A governor turns this shaft, and the shaft turns the throttle plate of a small engine. It crosses a 26.9 mm air bore at right angles. Measured from the bore's axis, its 6 mm H7 bearings in aluminium run from 13.5 to 19.3 mm above and from 13.5 to a blind end 17.7 mm below. A plastic lever 3.5 mm thick is moulded round the top, its underside at 21.4 mm. The plate, 0.91 mm thick, is held by one M3 screw at the axis and needs 0.3 mm of freedom each way for centring. Engine suction loads it with 40 N. The shaft swings 76° almost without pause, in dust and petrol vapour. 200,000 are needed yearly.

The governor needs free movement, so the shaft is 5.96 mm across and runs with 0.04 mm of clearance.

Half of the section is milled away over 27.7 mm, so the plate lies across the axis with 0.4 mm to spare at each end. The weakest place is this half-round beside the 3 mm screw hole. There 40 N of suction bends it with about 190 N mm on 1.43 mm³, or about 130 MPa. Acetal would break. Stainless steel 303 holds, doesn't rust in the bearings, and cuts freely.

The shaft is turned from bar, milled and tapped M3. It is 41.9 mm long and ends 17 mm below the axis, 0.7 mm short of the blind end. A flat 2 mm wide near the top, 1.8 mm from the axis, fills with plastic and keys the lever against turning and pulling off.

CAD program (FreeCAD, mm):

```python
"""Throttle shaft. z runs down from the bore's axis, so the lever's end has negative z."""

import FreeCAD as App
import Part
from FreeCAD import Vector

BORE_D = 26.9
LEVER_X = -21.4
SHAFT_END = 17
THROTTLE_LEVER_T = 3.5

SHAFT_KEY, KEY_WIDTH = 1.8, 2  # flat that keys the throttle lever
PLATE_FLAT = BORE_D + 0.8

lever_end = LEVER_X - THROTTLE_LEVER_T
shaft = Part.makeCylinder(2.98, SHAFT_END - 0.4 - lever_end, Vector(0, 0, lever_end))
tip = Part.makeCone(2.98, 2.6, 0.4, Vector(0, 0, SHAFT_END - 0.4))
blank = shaft.fuse(tip)

plate_flat = Part.makeBox(5, 8, PLATE_FLAT, Vector(0, -4, -PLATE_FLAT / 2))
key_flat = Part.makeBox(
    5, 8, KEY_WIDTH,
    Vector(SHAFT_KEY, -4, LEVER_X - THROTTLE_LEVER_T / 2 - KEY_WIDTH / 2),
)
screw_hole = Part.makeCylinder(1.5, 8, Vector(-4, 0, 0), Vector(1, 0, 0))

result = blank.cut(plate_flat).cut(key_flat).cut(screw_hole)
Part.show(result)
```
